- Sits on a model boat's propeller shaft as a backstop, between a fixed brass bush and a turning steel drive dog.
- Shaft: 4.76 mm. Bush flange: 8.4 mm across. Dog: 10 mm across.
- The space between bush and dog is 5 mm long, and at least 4 mm of it must stay free in normal running.
- If the drive cable shortens by the whole gap, the washer takes up to 30 N of propeller thrust for a short time, at up to 22,000 rpm.
- Wet with fresh or brackish water; no grease can be relied on.
- 1,500 a year.

The washer touches only when the gap is used up, and then it must not let steel grind on brass. PTFE slides with low friction, wet or dry, and doesn't corrode.

- It is 1 mm thick, all that the 5 mm space allows once 4 mm stay free.
- The 4.9 mm bore runs 0.14 mm loose on the shaft.
- The outside is 8.5 mm, which just covers the bush's flange.

Contact pressure is 30 N over 37 mm², about 0.8 MPa. Held there at 22,000 rpm, PTFE would wear fast, so this is a backstop and a cheap spare, not a running thrust bearing.

It is drilled, turned and parted off rod, so it needs no tool of its own.

The part in OpenSCAD (millimetres):

```openscad
// Thrust washer.

$fn = 96;

WASHER_D = 8.5;
WASHER_T = 1;
WASHER_BORE = 4.9;

eps = 0.01;

difference() {
    cylinder(d = WASHER_D, h = WASHER_T);
    translate([0, 0, -eps])
        cylinder(d = WASHER_BORE, h = WASHER_T + 2 * eps);
}
```
